Four indicator lamps on a hair straightener show which heat setting is on. This part brings their light from the circuit board to the outside. Depths in mm from the arm's outer skin, on its centre line.
- Four holes Ø2.6 in a row, 6.5 apart, through a wall 1.8 thick. The arm is round inside, about R12.
- The board's face is 9 deep, with one LED under each hole; keep 1.5 free above the board for them.
- The board is screwed down last, over the part.
- Fingers and hair pass over the lamps, so nothing sharp may stand out.
- Mains parts are near: flame-retardant material.
- 200,000 sets a year.

Four loose lenses would mean four small pieces to place, so one bar joins them. It is injection moulded in clear, flame-retardant polycarbonate and gated on the bar, out of sight.

The bar is 23.5 × 4 mm and 1.2 mm thick. It lies 0.2 mm behind the wall because the round inside rises about 0.16 mm at the bar's edges. From it, four lenses 2.3 mm across pass through the holes and stand 0.3 mm proud, with their edges rounded 0.8 mm.

On the other side a light guide runs from each lens to 1.5 mm above the board. Two legs, 1.6 mm thick, stand between the guides and reach the board itself. They trap the strip between board and wall without screws or glue.

CAD program (OpenSCAD, mm):

```openscad
/*
Lens strip, drawn in its place in the arm.

z = 0 is the arm's rim and the outer skin is at z = -15, so a depth in the brief is z + 15: the lenses point down, the board is above.
x runs along the arm from its cord end.
*/

$fn = 96;

DEPTH = 15;
WALL = 1.8;
THIN = 1.2;
PLAY = 0.1;
DRAFT = 1;
LAMP_X = 123.5;
LAMP_PITCH = 6.5;
LAMP_D = 2.4;
PROUD = 0.3;
BOARD_T = 1.2;
BOARD_Z = -4.8;
BOARD_FACE = BOARD_Z - BOARD_T;
LAMPS = [for (i = [0:3]) LAMP_X + i * LAMP_PITCH];
EPS = 0.01;  // how far a post sinks into the strip

back = WALL - DEPTH + 2 * PLAY;

// A drafted boss on the centre line, d across at its end, whose rim can be filleted.
module post(x, d, root, end, fillet = 0) {
    length = abs(end - root) + EPS;
    steps = 24;
    centre = [d / 2 - fillet * tan(45 - DRAFT / 2), fillet];
    rim = fillet > 0
        ? [for (i = [0:steps])
            let (a = -90 + i * (90 - DRAFT) / steps)
            centre + fillet * [cos(a), sin(a)]]
        : [[d / 2, 0]];

    translate([x, 0, end])
        mirror([0, 0, end > root ? 1 : 0])
            rotate_extrude()
                polygon(concat(
                    [[0, length], [0, 0]],
                    rim,
                    [[d / 2 + length * tan(DRAFT), length]]
                ));
}

module strip() {
    translate([0, 0, back])
        linear_extrude(THIN)
            hull()
                for (x = [LAMPS[0], LAMPS[3]])
                    translate([x, 0])
                        circle(d = LAMP_D + 1.6);

    for (x = LAMPS) {
        post(x, LAMP_D - PLAY, back, -DEPTH - PROUD, fillet = 0.8);
        post(x, LAMP_D - PLAY, back + THIN, BOARD_FACE - 1.5);  // light guide up towards the LED
    }

    for (x = [LAMPS[0], LAMPS[2]])
        post(x + LAMP_PITCH / 2, 1.6, back + THIN, BOARD_FACE);  // legs that stand on the board
}

strip();
```
